Each supply pole of a 24 V chiller interface passes through its own coil on a shared common-mode choke. Two identical coils serve each unit, so 4,000 are needed a year.

Datum: centre of the spool, its axis along x, z up; mm.

- 18 turns, split equally between two sections centred on x = 2.3 and 5.3. Each section is 2.4 wide, with a 7 mm hub and 13.5 mm flanges.
- A 1.5 mm slot in the wall between the sections, on the underside, lets wire cross.
- Ends go to 0.7 mm pins at (7.5, 5) and (7.5, -5), whose tops are at z = -6.
- The other pole occupies the negative x side.
- 1.5 A continuous, 1.7 A at high supply; air to 50 °C.

Nine turns a section pack neatly as three layers of three. Three turns across 2.4 mm set the wire: 0.71 mm copper takes 2.13 mm and leaves room for enamel, while 0.8 mm would fill the width bare.

The section of 0.71 mm wire is 0.396 mm², so density is 3.8 A/mm² at 1.5 A and 4.3 A/mm² at 1.7 A. The coil reaches 12 mm diameter, inside the 13.5 mm flanges.

One wire serves both sections and crosses through the slot underneath, so there is no joint inside the choke. One end leaves each section, on opposite sides. It drops, runs out to its pin and is wrapped and soldered just below the pin's top. The coil is machine-wound on the spool and varnished.

CAD program (build123d, mm):

```python
"""Choke winding. One pole: two sections of one wire."""

from build123d import *

GRID = 2.54
MF_PITCH = 4.2
MF_ROWS = 5.5
MF_PIN = 1.1
MF_PIN_Y = 1.1
DY_PITCH = 3.81
SENSOR_PIN_Y = 1.5
SUPPLY_ROWS = 5.08
LINK_PIN = 0.7
FORMER_ROW = 7.5
FORMER_PITCH = 4
WRAP_D = 2
WRAP_H = 1.6
SPOOL_HUB = 7
SPOOL_Z = 15
SECTION_W, SECTION_D, SECTIONS = 2.4, 12, (2.3, 5.3)
CHOKE_WIRE = 0.71
CROSSING_Z = -(SECTION_D + SPOOL_HUB) / 4
CHOKE_PIN_X, CHOKE_PIN_Y, CHOKE_PIN_TOP = 7.5, 5, 9
CANS = {  # diameter, height, lead pitch
    "Output capacitor": (12.5, 29.5, 5), "Bulk capacitor": (12.5, 25.5, 5), "Input capacitor": (10, 21.5, 5),
    "Rail capacitor": (8, 16, 3.5), "Small capacitor": (5, 11.5, 2), "Logic capacitor": (5, 11.5, 2)}
DISCS = {"Snubber capacitor": (9.5, 2.4), "Fuse": (11, 3.6)}  # diameter, thickness
RESISTOR_PITCH = 5


def grid(columns, pitch, rows=1, row_pitch=0, y=0):
    """Pin places in the order of their numbers, row by row from the front, or from the rear if row_pitch is negative."""
    return [((i - (columns - 1) / 2) * pitch, y + (j - (rows - 1) / 2) * row_pitch) for j in range(rows) for i in range(columns)]


LEADS = {  # diameter, places
    "Valve header": (MF_PIN, grid(3, -MF_PITCH, 2, MF_ROWS, MF_PIN_Y + MF_ROWS / 2)),  # Mini-Fit: circuit 1 is at +x
    "Serial header": (MF_PIN, grid(2, -MF_PITCH, 2, MF_ROWS)),
    "Contact header": (MF_PIN, grid(6, -MF_PITCH, 2, MF_ROWS)),
    "Supply header": (1, grid(5, DY_PITCH, 2, SUPPLY_ROWS)),
    "Probe header": (1, grid(4, DY_PITCH, y=SENSOR_PIN_Y)),
    "Sensor header": (1, grid(3, DY_PITCH, 2, DY_PITCH, SENSOR_PIN_Y + DY_PITCH / 2)),
    "Link socket": (LINK_PIN, grid(3, GRID, 10, GRID)),
    "Link header": (LINK_PIN, grid(3, GRID, 10, GRID)),
    "Transformer bobbin": (0.8, grid(2, 2 * FORMER_ROW, 4, FORMER_PITCH)),
    "Choke base": (0.7, grid(2, 2 * CHOKE_PIN_X, 2, 2 * CHOKE_PIN_Y)),
    "Module": (0.8, grid(3, -4, y=-10.5)),
    "Controller": (0.5, grid(9, GRID)),
    "Resistor": (0.7, [(0, 0), (-RESISTOR_PITCH, 0)]),
    "Sink pin": (1.5, [(0, 0)]),
    "Transistor": (0.8, grid(1, 0, 3, -GRID)),  # TO-220: with the back toward +x, pin 1 is at +y
    "Switch FET": (0.8, grid(1, 0, 3, -GRID)),
    "Rectifier": (0.8, grid(1, 0, 2, -2 * GRID)),
    **{name: (0.5, grid(1, 0, 2, pitch)) for name, (_, _, pitch) in CANS.items()},
    **{name: (0.6, grid(2, 5)) for name in DISCS}}
DOWN = (Align.CENTER, Align.CENTER, Align.MAX)


def wire_end(d, start, pin, pin_d):
    """A winding's end: down from start, across, and round a pin; pin is the top of the wrap."""
    level = pin[2] - WRAP_H / 2
    with BuildPart() as end:
        with BuildLine() as path:
            FilletPolyline(start, (*start[:2], level), (*pin[:2], level), radius=0.7)
        with BuildSketch(Plane(start)):
            Circle(d / 2)
        sweep(path=path.line)
        with Locations(pin):
            Cylinder(WRAP_D / 2, WRAP_H, align=DOWN)
            Cylinder(pin_d / 2, WRAP_H, align=DOWN, mode=Mode.SUBTRACT)
    return end.part


with BuildPart() as pole:
    with BuildSketch(*[Plane.YZ.offset(x) for x in SECTIONS]):
        Circle(SECTION_D / 2)
        Circle(SPOOL_HUB / 2, mode=Mode.SUBTRACT)
    extrude(amount=SECTION_W / 2, both=True)
    with BuildSketch(Plane.YZ.offset(SECTIONS[0])), Locations((0, CROSSING_Z)):
        Circle(CHOKE_WIRE / 2)
    extrude(amount=SECTIONS[1] - SECTIONS[0])
    for x, y in zip(SECTIONS, (CHOKE_PIN_Y, -CHOKE_PIN_Y)):
        add(wire_end(CHOKE_WIRE, (x, y, 0), (CHOKE_PIN_X, y, CHOKE_PIN_TOP - SPOOL_Z - 0.5), LEADS["Choke base"][0]))

result = pole.part
```
